- A friction clutch on a robot joint's motor shaft is pressed together by a spring of 300 N, or up to 400 N where it is shimmed for low friction. This part carries that force from the clutch to a ball bearing's inner ring.
- Heights from the bearing's outer face. The inner ring offers a face from 35.6 to 38.8 mm across; the standing outer ring must not be touched.
- A fixed plate, 1 mm thick with a 44.4 mm hole, lies on the outer ring.
- The clutch's first washer, 25 mm inside and 34 mm outside, lies at 2.4 mm.
- The shaft is 24.96 mm across here.
- All turns at up to 3,030 rpm. The washers are keyed to the shaft, so no torque passes.
- Quantity: 4,500 a year.

The washer is 34 mm across and the bearing's bore 35 mm, so the washer can't stand on the ring by itself. The collar bridges that step.

Its foot is 37.6 mm across and touches only the inner ring. On a contact of about 115 mm² the spring's 300 N makes 2.6 MPa, and 400 N makes 3.5 MPa. Above the foot is a 42 mm flange, 1 mm thick. Its underside is 1.4 mm above the bearing, clear of the outer ring and 0.4 mm higher than the fixed plate.

The 25 mm bore slides on the shaft with 0.02 mm on the radius, so the collar runs true without being pressed on, and lifts off for service. The whole height is 2.4 mm.

It is a small round piece under a low, steady load. Free-cutting steel turns quickly from bar, and blackening is enough protection inside a closed joint.

The model, in CadQuery:

```python
"""Large clutch collar. Z = 0 lies 0.1 mm below the bearing's outer face, and +Z points to the clutch."""

import cadquery as cq

EDGE = 0.3
ABUTMENT = 1.3
PINCH = 0.1
COLLAR_FLANGE, COLLAR_T = 3.5, 1
STAR_FOOT = 3.5
WASHER_T = 1
CLUTCH_FOOT = STAR_FOOT - WASHER_T

bearing = (17.5, 23.5, 7)
tip = 12.5

foot, r, under = bearing[0] + ABUTMENT, bearing[0] + COLLAR_FLANGE, CLUTCH_FOOT - COLLAR_T

result = (
    cq.Workplane("XZ")
    .polyline([
        (tip, PINCH + EDGE),
        (tip + EDGE, PINCH),
        (foot, PINCH),
        (foot, under),
        (r, under),
        (r, CLUTCH_FOOT),
        (tip, CLUTCH_FOOT),
    ])
    .close()
    .revolve(360, (0, 0, 0), (0, 1, 0))
)
```
